This part hangs a motor wheel under the rear crossbar of a powered wagon. Datum is the wheel's centre.

- Crossbar: 25 mm deep and 15 high. Its underside is 94.5 above the axle and its centreline 25 behind it. It ends 8 mm outboard of the wheel's middle.
- Tyre: 165 diameter, 90 wide.
- Axle: fixed, M12 ends with 10 mm flats, shoulders 100 apart. Under each nut is a washer with a tab 10 wide and 2 thick, centred 13 below the axle.

The wheel carries 300 N, three times that in a pothole. The motor's reaction is 14 N m. Dealers must get the wheel out downwards with nuts and washers still on the axle. Wet, gritty outdoor use. Number needed: 4,000 a year.

An inverted U in one piece of 3 mm sheet, laser-cut and bent twice, carries both ends of the axle and leaves only the joint to the crossbar to weld.

The legs stand 100.4 mm apart, 0.2 a side over the axle's shoulders, and the nuts draw them in. That leaves 5.2 mm beside the tyre and 9 above it. The crown reaches from 45 behind the axle to 10 ahead, so there is a ledge for weld on both sides of the bar.

The bar stops short of the outer leg, and the crown overhangs it by 43.7 mm. In a pothole that leg takes 450 N: 450 × 43.7 over 82.5 mm³ is 238 MPa. Mild steel would yield, so it is S355.

Each leg has a slot 10.3 wide, open below, that grips the flats with 0.15 a side for cut and paint. The washer's tab runs in the same slot, and its mouth flares to guide the axle in.

CAD program (FreeCAD, mm):

```python
"""Drive fork."""

import FreeCAD as App
import Part
from FreeCAD import Vector
from math import asin, atan2, cos, degrees, radians, sin, sqrt

REAR_BAR_Z = 177
PLAY = 0.1


def heading(angle):
    return Vector(0, cos(radians(angle)), sin(radians(angle)))


DRIVE_D = 165
FORK_GAP, FORK_T, FORK_BACK, FORK_AHEAD, FORK_NOSE, FORK_BEND = 100, 3, 45, 10, 17, 5
FORK_PLAY = 0.2  # a side; the axle's nuts draw the legs in
SLOT_PLAY = 0.15  # a side of the axle's flats, for the cut and the coat
AXLE_THREAD = 12
AXLE_FLATS = 10
TAB_R = 13


def rounded_block(width, top, r):
    """A block along y, its two upper long edges rounded."""
    block = Part.makeBox(width, 240, top + 30, Vector(-width / 2, -120, -30))
    edges = [e for e in block.Edges if e.CenterOfMass.z > top - 0.01 and abs(e.CenterOfMass.x) > 1]
    return block.makeFillet(r, edges)


def tangent_point(corner, r, side):
    """Where a line from the corner touches a circle about the axle."""
    return heading(degrees(atan2(corner.z, corner.y)) + side * (90 - degrees(asin(r / corner.Length)))) * r


def extrude_both(face, amount):
    """Extrude a face in the YZ plane by the amount each way."""
    return face.translated(Vector(-amount, 0, 0)).extrude(Vector(2 * amount, 0, 0))


def fork_leg(back, ahead, nose, top, drop):
    """Side view of a fork's leg, about its axle."""
    rear, front = Vector(0, -back, top - drop), Vector(0, ahead, top - drop)
    start, end = tangent_point(front, nose, -1), tangent_point(rear, nose, 1)
    sides = Part.makePolygon([start, front, Vector(0, ahead, top), Vector(0, -back, top), rear, end])
    arc = Part.Arc(end, Vector(0, 0, -nose), start).toShape()
    return Part.Face(Part.Wire(sides.Edges + [arc]))


def fork(gap, t, r, top, leg):
    """A sheet bent to an inverted U and trimmed to the leg's outline; the axle lies along x."""
    sheet = rounded_block(gap + 2 * t, top, r + t).cut(rounded_block(gap, top - t, r))
    return sheet.common(extrude_both(leg, gap))


def axle_slot(slot):
    """Takes the M12 motor axle by its 10 mm flats, and below it the washer's tab."""
    r = AXLE_THREAD / 2 + PLAY
    z = sqrt(r**2 - slot**2)
    start, end = Vector(0, -slot, z), Vector(0, slot, z)
    arc = Part.Arc(start, Vector(0, 0, r), end).toShape()
    sides = Part.makePolygon([
        end,
        Vector(0, slot, -TAB_R - 1),
        Vector(0, slot + 3, -TAB_R - 5),
        Vector(0, -slot - 3, -TAB_R - 5),
        Vector(0, -slot, -TAB_R - 1),
        start,
    ])
    return Part.Face(Part.Wire([arc] + sides.Edges))


def make_drive_fork():
    top, slot = REAR_BAR_Z - DRIVE_D / 2, AXLE_FLATS / 2 + SLOT_PLAY
    leg = fork_leg(FORK_BACK, FORK_AHEAD, FORK_NOSE, top, 14)
    piece = fork(FORK_GAP + 2 * FORK_PLAY, FORK_T, FORK_BEND, top, leg)
    return piece.cut(extrude_both(axle_slot(slot), FORK_GAP)).removeSplitter()


result = make_drive_fork()
Part.show(result)
```
